We need the upright that carries the lift pivot of a welding positioner, one on each side of the base; 160 a year.

Datum: floor under the rear toes, x forward, z up. The plate stands on a leg whose top is at z 90. The pivot is at x 300, z 410, in a round boss with an 86 mm spigot that enters from inside. The arm loads the pivot with 32 kN in work and 46 kN with a stalled cylinder, in any direction in the plate's plane, acting 22 mm outside the plate's outer face.

A rear panel lies against the rear edge, which starts at x 120, z 90 and slopes forward at about 72 degrees. Two M6 screws hold it on each side, 50 and 290 mm up that slope. A front wall 222 mm high, leaning back 16 degrees, closes the housing at x 702 at the foot. Indoor use, with spatter and dust.

The force itself is small for a plate; its offset is what counts. With 15 mm of S355 the lever to the middle of the plate is 29.5 mm, so 46 kN bends it sideways with 1.36 kNm. Spread over some 250 mm of width below the boss, that is about 145 MPa.

I laser-cut the outline in one piece. It has a long foot from x 120 to 706 for the weld to the leg, and a 70 mm radius round the pivot. The rear edge runs tangent into that radius, and the front edge follows the wall's 16 degrees, about 4 mm ahead of it, up to a rounded shoulder at z 460.

The hole is 86.4 mm, so the boss can be set true before it is welded; its bore is finished afterwards. The panel's M6 holes are drilled into the rear edge, tapped 14 deep, with 4.5 mm of steel left on each side.

CAD program (build123d, mm):

```python
"""Side plate, drawn lying flat: X runs forward and Y up from the brief's datum, Z through the thickness."""

from math import acos, atan2, cos, degrees, hypot, radians, sin, tan
from build123d import *

PIVOT_X, PIVOT_Z = 300, 410  # lift axis
TUBE_H = 80
PAD_T = 10
DECK_Z = PAD_T + TUBE_H
SIDE_T = 15
SIDE_REAR_X, SIDE_FRONT_X, SIDE_SHOULDER_Z, SIDE_LEAN, SIDE_TOP_R = 120, 706, 460, 16, 70
BOSS_SPIGOT_D = 86
PANEL_SCREWS = (50, 290)
TAP_DEPTH, TAP_DRILL_DEPTH = 14, 18  # blind M6 holes


def polar(r, angle, centre=(0, 0)):
    return (centre[0] + r * cos(radians(angle)), centre[1] + r * sin(radians(angle)))


def bearing(a, b):
    """Direction from a to b, in degrees."""
    return degrees(atan2(b[1] - a[1], b[0] - a[0]))


def apart(a, b):
    return hypot(b[0] - a[0], b[1] - a[1])


def touch(point, centre, r, side):
    """Where a line from the point touches the circle."""
    return polar(r, bearing(centre, point) + side * degrees(acos(r / apart(centre, point))), centre)


PIVOT = (PIVOT_X, PIVOT_Z)
SIDE_REAR_TOP = touch((SIDE_REAR_X, DECK_Z), PIVOT, SIDE_TOP_R, -1)
REAR_SLOPE = bearing((SIDE_REAR_X, DECK_Z), SIDE_REAR_TOP)
PANEL_HOLES = [polar(up, REAR_SLOPE, (SIDE_REAR_X, DECK_Z)) for up in PANEL_SCREWS]


def turned_section(points):
    """Half the section of a round piece, as (diameter, z)."""
    with BuildSketch(Plane.XZ) as section:
        with BuildLine():
            Polyline(*[(d / 2, z) for d, z in points], close=True)
        make_face()
    return section.sketch


def blind_m6():
    """The room of a blind M6 hole, down from z = 0."""
    with BuildPart() as room:
        revolve(turned_section([(0, 0), (6, 0), (6, -TAP_DEPTH), (5, -TAP_DEPTH), (5, -TAP_DRILL_DEPTH), (0, -TAP_DRILL_DEPTH - 1.5)]), Axis.Z)
    return room.part


def in_edge(points, outward, t):
    """Places in the edge of a plate, whose Z points out of it."""
    return [Plane(origin=(*p, t / 2), z_dir=(*polar(1, outward), 0)).location for p in points]


def side_plate_outline():
    shoulder = (SIDE_FRONT_X - (SIDE_SHOULDER_Z - DECK_Z) * tan(radians(SIDE_LEAN)), SIDE_SHOULDER_Z)
    crown = touch(shoulder, PIVOT, SIDE_TOP_R, 1)
    with BuildSketch() as outline:
        with BuildLine():
            Polyline(SIDE_REAR_TOP, (SIDE_REAR_X, DECK_Z), (SIDE_FRONT_X, DECK_Z), shoulder, crown)
            RadiusArc(crown, SIDE_REAR_TOP, -SIDE_TOP_R)
        make_face()
        fillet(outline.vertices().sort_by_distance((*shoulder, 0))[0], 40)
        with Locations(PIVOT):
            Circle(BOSS_SPIGOT_D / 2 + 0.2, mode=Mode.SUBTRACT)
    return outline.sketch


with BuildPart() as plate:
    extrude(side_plate_outline(), SIDE_T, dir=(0, 0, 1))
    with Locations(*in_edge(PANEL_HOLES, REAR_SLOPE + 90, SIDE_T)):
        add(blind_m6(), mode=Mode.SUBTRACT)

result = plate.part
```
